- Fixes a large roller bearing on the shaft of a jaw crusher, and lets fitters take it off again on site. The shaft is a plain cylinder of 350 mm.
- Datum: the bearing's inner side face. The bearing is 200 mm wide. Its bore is 400 mm there and widens outward at 1 : 12.
- A spacer ring on the shaft ends at the datum and supports the bearing. The sleeve is driven in from outside, toward that ring.
- Driven home, its outer end stands at 235 mm. A flat ring, 351 to 430 mm in diameter, is pressed against it by the shaft's locknut.
- For removal, a nut with thread Tr420x5 draws the sleeve out. A hand pump supplies oil through an M10x1 fitting on the outer end.
- Radial load: up to 1.95 MN at 221 rpm.
- 48 a year.

The sleeve is a wedge wrapped round the shaft. Its outside follows the bearing's 1 : 12 taper, and a 10 mm slit along its full length lets it close on the shaft as it is driven in. The wall grows from 25 to 33 mm. At peak load, the mean pressure on the shaft is 1.95 MN / (350 x 188 mm) = 30 MPa, which C45 carries easily.

It starts 8 mm outside the datum, so the spacer ring doesn't stop it before it is tight. Beyond the taper, a short neck leads to the Tr420x5 thread.

Oil enters at the end face and comes out in a groove under the bearing. If the groove met the slit, the oil would escape. So it is turned 2 mm off centre: deepest at the inlet, it runs out about 40° before the slit on either side.

It is turned from a rolled ring, relieved, and ground in the bore and on the taper. The slit is cut last, because the ring could spring open after it.

The model, in CadQuery:

```python
"""Withdrawal sleeve. As driven home. A nut on its thread draws it out, eased by oil pumped into the groove; the shim covers the port"""

import cadquery as cq

BEARING_BORE = 400
FRAME_BEARING_Y = 560
JOURNAL_D = 350
SEAL_D = 460
SLEEVE_END = 795
SLEEVE_START, SLEEVE_SLIT, SLEEVE_THREAD, SLEEVE_NECK = 8, 10, 420, (414, 196, 205)  # Tr420x5, for a withdrawal nut
OIL_DUCT_R, OIL_GROOVE, OIL_GROOVE_Z, OIL_GROOVE_OFF, OIL_HOLE = 190, (6, 1.5), 135, 2, 4
PORT = ((24, 2), (10, 14))
DUCT_D = 9


def turned(*corners, y=0):
    """Revolves a half section of (radius, z) about the upright axis through (0, y)."""
    return cq.Workplane("XZ", origin=(0, y, 0)).polyline(corners).close().revolve(360, (0, 0, 0), (0, 1, 0))


def both_sides(half):
    """Closes half an outline (x, z) by its mirror image in z."""
    return [*half, *[(x, -z) for x, z in reversed(half)]]


def taper(z):
    """Radius of the 1 : 12 bore of a frame bearing."""
    return BEARING_BORE / 2 + z / 24


def sleeve_section(stock=0):
    """Corners (radius, z), with stock in the bore and on the taper."""
    end, bore, (neck, low, high), r = SLEEVE_END - FRAME_BEARING_Y, JOURNAL_D / 2 - 0.03 - stock, SLEEVE_NECK, SLEEVE_THREAD / 2
    return [(bore, SLEEVE_START), *[(taper(z) + stock, z) for z in (SLEEVE_START, low)], (neck / 2, low), (neck / 2, high), (r, high), (r, end - 3), (r - 3, end), (bore, end)]


def sleeve_groove():
    """Corners (radius, z) of the oil groove; it is turned off centre, so that it runs out well short of the slit."""
    wide, deep = OIL_GROOVE
    floor = round(taper(OIL_GROOVE_Z) - deep, 1)
    return [(r, OIL_GROOVE_Z + z) for r, z in both_sides([(floor, -wide / 2), (floor + 10, -wide / 2)])]


end, z = SLEEVE_END - FRAME_BEARING_Y, OIL_GROOVE_Z
sleeve = (
    turned(*sleeve_section())
    .cut(turned(*sleeve_groove(), y=OIL_GROOVE_OFF))
    .cut(cq.Workplane("XY").box(SLEEVE_SLIT, SEAL_D, end, centered=(True, False, False)))
)
for d, deep in (PORT[1], (DUCT_D, end - z + 5)):
    sleeve = sleeve.cut(cq.Workplane("XY", origin=(0, -OIL_DUCT_R, end)).circle(d / 2).extrude(-deep))
sleeve = sleeve.cut(cq.Workplane("XZ", origin=(0, -OIL_DUCT_R, z)).circle(OIL_HOLE / 2).extrude(taper(z) - OIL_DUCT_R))

result = sleeve
```
